- Couples lasers and photodiodes on a circuit board to a 12-fibre ferrule, and covers the bare dies.
- Datum: height from the board's face, y back from the line of emitters, x from the centre; mm.
- Emitters and detectors: four each at 0.25 pitch, centred at x ±1.0, shining upright from height 0.15.
- Chips and gold wires: up to 0.37 high, within x ±2.95 and back to y 2.85.
- Ferrule: its face stands upright at y -1.6. Fibres at 0.25 pitch, between two 0.7 holes 4.6 apart. Its collar, 3.0 high, must clear the board.
- Room: 4.3 high, 14 wide.
- The block and the ferrule are moved together for best light, then both glued to the board; the board has already been soldered.
- 850 nm light, parts nearby at up to 95 °C.
- 200,000 a year.

Light leaves the board upright and must enter fibres that lie flat, so one moulding collimates, turns and focuses it. Clear polycarbonate suits: it passes 850 nm and, fitted after soldering, only has to stand 95 °C.

The beam runs 1.55 above the board, which clears the collar by 0.05. Twelve lenslets of 0.25 radius face the dies across 0.4 of air, and twelve more face the fibres. Between them is a 45° face. With an index near 1.57, total reflection starts at about 40°, so the face needs no coating.

A well 0.58 deep makes the block a lid that stays about 0.2 above the wires. Its rim, 1 mm wide, is the glue face.

Two posts, 0.69 ±0.005 across and 1.4 long, place the ferrule, which is glued to the board and shuts the window in front of the lenslets against dust. Posts as wide as the ferrule's 0.7 holes would have no play, so moulded ones might not enter; these have 0.005 to 0.015. Well and mirror open along the mould's pull, and one slide forms the whole ferrule side.

CAD program (CadQuery, mm):

```python
"""Lens block. A lid over the dies and their wires. Twelve lenslets make the light parallel, a mirror turns it, and twelve more focus it on the fibres
of the ferrule, which sits on two posts and shuts their window.
z is 0 on the board's face. y counts from the module's nose, so the line of emitters lies at y = 46.6 (ARRAY_Y)."""

import cadquery as cq

COLLAR_W = 7
COLLAR_H = 3
GUIDE_D = 0.7
POST_D = GUIDE_D - 0.01  # ±0.005, so that moulded posts enter the ferrule's holes
GUIDE_PITCH = 4.6
FIBRES = 12
FIBRE_PITCH = 0.25
ARRAY_Y = 46.6
ARRAY_SIZE = (1.2, 0.5, 0.15)
LENS_W, LENS_Y, LENS_H, LID_H, BEAM_H = 8.6, (45, 50.8), 2.9, 1.6, COLLAR_H / 2 + 0.05
LENSLET_R, LENSLET_SAG, FOCUS = 0.25, 0.03, 0.4  # FOCUS: air before each lenslet
WELL_X, WELL_Y, WELL_DEPTH = 3.3, (LENS_Y[0] + 1, LENS_Y[1] - 1), ARRAY_SIZE[2] + FOCUS + LENSLET_SAG
WINDOW_X, WINDOW_H, WINDOW_END, POST_L = 1.65, 1, LENS_Y[0] + FOCUS + LENSLET_SAG, 1.4
PORT = cq.Plane(origin=(0, 0, 0), xDir=(-1, 0, 0), normal=(0, 1, 0))  # u across, v up, w along the module


def pad(u, v, w, radius, taper, plane="XY"):
    """A drafted boss or pocket over v, widest at w[0]. u is a half width."""
    outline = cq.Sketch().rect(2 * u, v[1] - v[0]).vertices().fillet(radius)
    return (
        cq.Workplane(plane)
        .workplane(offset=w[0])
        .center(0, (v[0] + v[1]) / 2)
        .placeSketch(outline)
        .extrude(w[1] - w[0], taper=taper)
    )


tip, sunk = 0.4, LENSLET_R - LENSLET_SAG

lens = pad(LENS_W / 2, (LENS_Y[0] - 1, LENS_Y[1]), (0, LID_H), 0.4, 1)
lens = lens.union(pad(COLLAR_W / 2, (LENS_Y[0] - 1, ARRAY_Y + 2), (LID_H, LENS_H), 0.4, 1))
# flat front face
lens = lens.cut(
    cq.Workplane("XY", origin=(0, LENS_Y[0] - 2, 0)).box(2 * LENS_W, 2, 4 * LENS_H, centered=(True, False, True))
)
lens = lens.cut(pad(WELL_X, WELL_Y, (0, WELL_DEPTH), 0.2, 2))
lens = lens.cut(
    pad(WINDOW_X, (BEAM_H - WINDOW_H / 2, BEAM_H + WINDOW_H / 2), (LENS_Y[0], WINDOW_END), 0.2, 2, plane=PORT)
)

posts = (
    cq.Workplane("XZ", origin=(0, LENS_Y[0], BEAM_H))
    .rarray(GUIDE_PITCH, 1, 2, 1)
    .circle(POST_D / 2)
    .extrude(POST_L)
    .faces("<Y")
    .edges()
    .chamfer(0.15)
)
lens = lens.union(posts)

# the 45 degree mirror
mirror = (
    cq.Workplane("YZ")
    .polyline([
        (ARRAY_Y + tip, BEAM_H - tip),
        (ARRAY_Y + tip + 0.3, BEAM_H - tip),
        (ARRAY_Y + tip + 0.4, LENS_H),
        (ARRAY_Y - tip - 0.1, LENS_H),
        (ARRAY_Y - tip, BEAM_H + tip),
    ])
    .close()
    .extrude(2, both=True)
)
lens = lens.cut(mirror)

for place, x_dir, normal in (
    ((0, ARRAY_Y, WELL_DEPTH + sunk), (0, 0, 1), (0, -1, 0)),
    ((0, WINDOW_END + sunk, BEAM_H), (0, 1, 0), (0, 0, 1)),
):
    lenslets = (
        cq.Workplane(cq.Plane(origin=place, xDir=x_dir, normal=normal))
        .rarray(1, FIBRE_PITCH, 1, FIBRES)
        .sphere(LENSLET_R, combine=False)
    )
    lens = lens.union(lenslets)

result = lens
```
